Two of these discs lie face to face in a tool head (50 a year) and close a Ø12 cable bore, so that cooling air at 0.3 bar goes only through its hose. They share a recess of Ø17.6 × 1.6 mm, shut in front by a flange with a Ø14 opening. A 4 mm hose passes 3.2 mm above the centre, and four cores of Ø1 pass 2 mm below it, at 2 mm pitch about the middle; the cores already carry a plug 9.8 mm wide when the discs go on, and must be gripped against twist and pull.

The plug can't pass a hole that grips a 1 mm core, so the disc has to open. A slit of 0.15 mm runs from the rim through all four core holes. The second disc is turned over, so its slit opens to the other side and the two don't line up outside the cores. Between the cores they do: three gaps of 1 × 0.15 mm, 0.45 mm² in all, would let air past the hose, whose own 2.5 mm bore has 4.9 mm², and the flange squeezes only the rim, so it can't be counted on to shut them. When the discs are fitted, neutral-cure silicone is therefore worked into both slits along the row of cores, in a film 8 mm long and 2 mm wide between the discs. That covers all three gaps, which span 5 mm, and stays off the squeezed rim and 2.3 mm clear of the hose's hole. It cures for a day before the air is turned on. To take the discs off the harness again, one cuts them, and fits new ones.

Silicone is soft enough to close round the wires, and a laser cuts holes and slit from 1 mm sheet without a tool.

The disc is Ø17. Two make 2 mm in a 1.6 mm recess, so the flange squeezes them by a fifth. Core holes of 0.8 grip the 1 mm cores, and one of 3.8 grips the hose, which is pushed in last. The air pushes on the bore's area with only 0.03 N/mm² × 113 mm² = 3.4 N.

CAD program (build123d, mm):

```python
"""Harness seal, laid flat round its centre. Up in the tool head, Z in the names, is y here; across, Y in the names, is x."""

from build123d import *

SEAL_D = 17
SEAL_T = 1
SEAL_ROW, SEAL_HOLE, SEAL_SLIT = -2, 0.8, 0.15  # they grip each core, and slip over the finished harness by slits from opposite sides; silicone fills these between the cores
HOSE_D = 4
HOSE_GRIP = 0.1
HOSE_Z = 3.2
POLES = 4
POLE_PITCH = 2
POLE_Y = [((POLES - 1) / 2 - i) * POLE_PITCH for i in range(POLES)]

with BuildPart() as seal:
    with BuildSketch():
        Circle(SEAL_D / 2)
        with Locations((0, HOSE_Z)):
            Circle(HOSE_D / 2 - HOSE_GRIP, mode=Mode.SUBTRACT)
        with Locations(*[(y, SEAL_ROW) for y in POLE_Y]):
            Circle(SEAL_HOLE / 2, mode=Mode.SUBTRACT)
        with Locations((POLE_Y[-1], SEAL_ROW)):
            Rectangle(SEAL_D, SEAL_SLIT, align=(Align.MIN, Align.CENTER), mode=Mode.SUBTRACT)
    extrude(amount=SEAL_T / 2, both=True)

result = seal.part
```
